When the control of a linear stage fails, this part catches the carriage. One sits at each end of the travel, round the turning screw.
- Energy 3.6 J, with the motor still pushing at 505 N.
- At most 5.2 mm of give, and at most 3.2 kN, since the end fittings carry the force.
- First contact 15 mm from the mounting face, on flat steel that leaves a 13.5 mm hole round the screw and a 12 mm gap above it.
- Screw 12 mm across, on the axis.
- A thin cover strip lies 7 mm above the axis and must not be touched; side walls at ±14.6 mm.
- The mounting face has two 3 mm holes, 4.5 deep, 6.1 mm to each side and 6.1 mm below the axis.
- Greasy surroundings.

The stage takes two, so 3,000 are needed a year.

The strip above rules out a full ring, so the buffer is a horseshoe: 21 mm outside, 13 mm bore, cut flat 5 mm above the axis. A mouth 10 mm wide trims the thin points that the flat cut would leave at the bore.

TPU of 60 Shore D is moulded in one piece with its pegs. At 15 mm length I expect about 750 N/mm, to be tested. Then ½ × 750 × s² = 3,600 + 505 × s gives s = 3.84 mm and 2.9 kN, inside both limits. On about 138 mm² at the nose that is 21 MPa.

Two pegs, 3.2 mm in 3 mm holes, hold it by press fit and keep it from turning its horns up into the strip. Their tips taper for entry. The sides have half a degree of draft from the foot.

The gap to the screw is only 0.5 mm, so a squeezed buffer may swell against it. That belongs in the same test.

The model, in CadQuery:

```python
"""Buffer. A horseshoe round the screw, open where the strip passes; its foot is at x = 0."""

from math import sqrt
import cadquery as cq

AXIS_Z = 20.5  # screw and motor
DRAFT = 1
DECK_Z = 25.5
BUFFER_D, BUFFER_BORE, BUFFER_L, BUFFER_MOUTH = 21, 13, 15, 10
BUFFER_PEG_D, BUFFER_PEG_L, BUFFER_PEG_PCD, BUFFER_PRESS = 3, 4, 17.2, 0.2  # two pegs hold it, and keep its horns under the strip
BUFFER_PEGS = [(s * BUFFER_PEG_PCD / sqrt(8), -BUFFER_PEG_PCD / sqrt(8)) for s in (-1, 1)]


def patch(u0, u1, v0, v1):
    """A rectangle by its edges."""
    return cq.Workplane("YZ").center((u0 + u1) / 2, (v0 + v1) / 2).rect(abs(u1 - u0), abs(v1 - v0))


def peg(d, length, tip):
    """A press peg towards -x, tapered over its last millimetre."""
    return (
        cq.Workplane("XY")
        .polyline([(0, 0), (0, d / 2), (1 - length, d / 2), (-length, tip / 2), (-length, 0)])
        .close()
        .revolve(360, (0, 0, 0), (1, 0, 0))
    )


bore = cq.Workplane("YZ").circle(BUFFER_BORE / 2).extrude(BUFFER_L, taper=-DRAFT / 2)
top = patch(-BUFFER_D, BUFFER_D, DECK_Z - AXIS_Z, BUFFER_D).extrude(BUFFER_L, taper=-DRAFT / 2)
mouth = patch(-BUFFER_MOUTH / 2, BUFFER_MOUTH / 2, 0, BUFFER_D).extrude(BUFFER_L, taper=-DRAFT / 2)

buffer = (
    cq.Workplane("YZ")
    .circle(BUFFER_D / 2)
    .extrude(BUFFER_L, taper=DRAFT / 2)
    .cut(bore)
    .cut(top)
    .cut(mouth)
)
for y, z in BUFFER_PEGS:
    buffer = buffer.union(
        peg(BUFFER_PEG_D + BUFFER_PRESS, BUFFER_PEG_L, BUFFER_PEG_D - 0.6).translate((0, y, z))
    )

result = buffer
```
